- Middle piece of a hanging spray lance. It passes liquid down and carries a bleed valve that lets air out.
- Datum: top face, on the lance's axis; z up.
- Above: a stem with an M20 x 1.5 thread, then a 15.9 mm nose with an O-ring. The nose reaches z −38, and a 6 mm lock nut sits on the face.
- Below: a nozzle fork whose mouth is at z −106. It has an M20 x 1.5 thread 27 mm deep, then a 16 mm smooth bore to a depth of 39.5 mm. It needs the same kind of lock nut, and a 13 x 1.5 O-ring.
- Both joints must seal at any angle.
- Bleed valve: M10 x 1 stud, 7 mm long, on a 16 mm collar, at z −86 on one side.
- 4 bar, 2 L/min, pesticides and fertiliser.
- 800 a year.

Pesticide and fertiliser point to polypropylene. The threads and the deep stepped bore are simplest to turn from bar, and 800 a year is few for an unscrewing mould.

The top is a socket: 27 mm of M20 x 1.5, then a smooth 16 mm bore to 39.5 mm, so the stem's nose never touches bottom. The lower end is the matching male half, with its O-ring groove near the tip. The threads carry the load and the O-rings seal, so either joint can stop at any angle before its nut is locked. A 10 mm way joins the two.

A cone leads the stem's O-ring into the smooth bore. The drill's point alone leaves a slope of 59° to the axis, where a ring wants 15 to 20°, so the ring, 16.6 mm across in its groove, would meet the bare edge of the 16 mm bore and could be cut. The mouth of the smooth bore is therefore opened to 17 mm with a cone at 20° to the axis, 1.4 mm long. The fork's bore needs the same cone for the lower ring, and its designer is asked for it.

The body is 28 mm across at the socket, with 4 mm of wall outside the thread. Lower down it swells to 36 mm. There the bleed valve's 17 mm seat can lie 15 mm from the axis, with 10 mm of wall for the 7 mm stud. On a 28 mm body the stud would reach into the flow.

CAD program (build123d, mm):

```python
"""Valve body."""

from build123d import *

ORIGIN = (0, 0, 0)
X = (1, 0, 0)
DOWN = (0, 0, -1)
STEM_D = 28
INLET_SEAT_D = 17
UNION_PITCH = 1.5
UNION_RELIEF = 3
UNION_UNDERCUT = 2.4
SWIVEL_D, SWIVEL_THREAD, SWIVEL_NUT, SWIVEL_BORE, SWIVEL_NOSE_L, SWIVEL_RING, SWIVEL_PLAY = 20, 27, (27, 6), 16, 11, (13, 1.5), 0.1
SWIVEL_GAP, SWIVEL_SPARE, REAM_STOCK = UNION_RELIEF + SWIVEL_NUT[1], 2, 0.5  # from shoulder to socket; how much deeper the socket is; what its drill leaves
LEAD_IN_D, LEAD_IN_L = 17, 1.4  # the cone that leads the O-ring into the smooth bore, at 20 degrees to the axis
PORT_D, PORT_PITCH = 10, 1
VALVE_D, VALVE_BORE, VALVE_L, VALVE_SWELL, VALVE_PORT_Z, VALVE_FLAT = 36, 10, 97, (-50, -66), -86, 15


def turned(points, axis=Axis.Z, mode=Mode.ADD):
    """Revolves an outline of (radius, place along the axis) into the part being built."""
    plane = Plane.XZ if axis == Axis.Z else Plane((0, 0, 0), (0, 1, 0), (0, 0, -1))
    return revolve(plane * Face(Wire.make_polygon([(r, h, 0) for r, h in points])), axis, mode=mode)


def bore(d, start, way, depth, tip=0):
    """Takes a hole out of the part being built; tip is the length of the drill's point."""
    at = Plane(start, z_dir=way)
    outline = [(0, 0, 0), (d / 2, 0, 0), (d / 2, 0, depth), (0, 0, depth + tip)]
    add(at * Solid.revolve(Face(Wire.make_polygon(outline)), 360, Axis.Z), mode=Mode.SUBTRACT)


SWIVEL_L, SWIVEL_DEPTH = SWIVEL_GAP + SWIVEL_THREAD + SWIVEL_NOSE_L, SWIVEL_THREAD + SWIVEL_NOSE_L + SWIVEL_SPARE
SWIVEL_GROOVE = SWIVEL_BORE - 1.6 * SWIVEL_RING[1], 2, SWIVEL_L - 3  # diameter, width, and its middle from the shoulder


def swivel_nose(z):
    """The male half below a shoulder at z: radius and height, from the shoulder to the end."""
    r, neck, nose, (floor, width, middle) = SWIVEL_D / 2, (SWIVEL_D - UNION_UNDERCUT) / 2, (SWIVEL_BORE - SWIVEL_PLAY) / 2, SWIVEL_GROOVE
    run_out, near, far = SWIVEL_L - SWIVEL_NOSE_L, middle - width / 2, middle + width / 2
    return [(radius, z - down) for radius, down in ((neck, 0), (neck, UNION_RELIEF), (r, UNION_RELIEF), (r, run_out - r + nose), (nose, run_out), (nose, near), (floor / 2, near),
                                                    (floor / 2, far), (nose, far), (nose, SWIVEL_L - 0.5), (nose - 0.5, SWIVEL_L))]


def swivel_socket():
    """The female half, with its mouth at z = 0. The drill's point leaves a slope of 59 degrees to the axis, too steep to lead the O-ring in, so a slimmer cone opens the smooth bore."""
    bore(SWIVEL_D, ORIGIN, DOWN, SWIVEL_THREAD)
    bore(SWIVEL_D - UNION_PITCH, ORIGIN, DOWN, SWIVEL_THREAD + SWIVEL_SPARE, tip=0.3 * (SWIVEL_D - UNION_PITCH))
    bore(SWIVEL_BORE - REAM_STOCK, ORIGIN, DOWN, SWIVEL_DEPTH)
    bore(SWIVEL_BORE, ORIGIN, DOWN, SWIVEL_DEPTH - REAM_STOCK)
    # the cone starts where the drill's point is as wide; its cutter runs on into the open at both ends
    step, start = (LEAD_IN_D - SWIVEL_BORE) / 2, SWIVEL_THREAD + SWIVEL_SPARE + 0.3 * (SWIVEL_D - UNION_PITCH - LEAD_IN_D)
    high, low = LEAD_IN_L - start, -2 * LEAD_IN_L - start
    turned([(0, high), (LEAD_IN_D / 2 + step, high), (SWIVEL_BORE / 2 - step, low), (0, low)], mode=Mode.SUBTRACT)


def valve_outline():
    return [(STEM_D / 2, 0), (STEM_D / 2, VALVE_SWELL[0]), (VALVE_D / 2, VALVE_SWELL[1]), (VALVE_D / 2, -VALVE_L + 2), (VALVE_D / 2 - 2, -VALVE_L), *swivel_nose(-VALVE_L)]


outline = valve_outline()
with BuildPart() as body:
    turned([(VALVE_BORE / 2, 0), *outline, (VALVE_BORE / 2, outline[-1][1])])
    swivel_socket()
    bore(INLET_SEAT_D, (VALVE_FLAT, 0, VALVE_PORT_Z), X, 5)
    bore(PORT_D - PORT_PITCH, (VALVE_FLAT, 0, VALVE_PORT_Z), (-1, 0, 0), VALVE_FLAT)
    bore(PORT_D, (VALVE_FLAT, 0, VALVE_PORT_Z), (-1, 0, 0), 9)

result = body.part
```
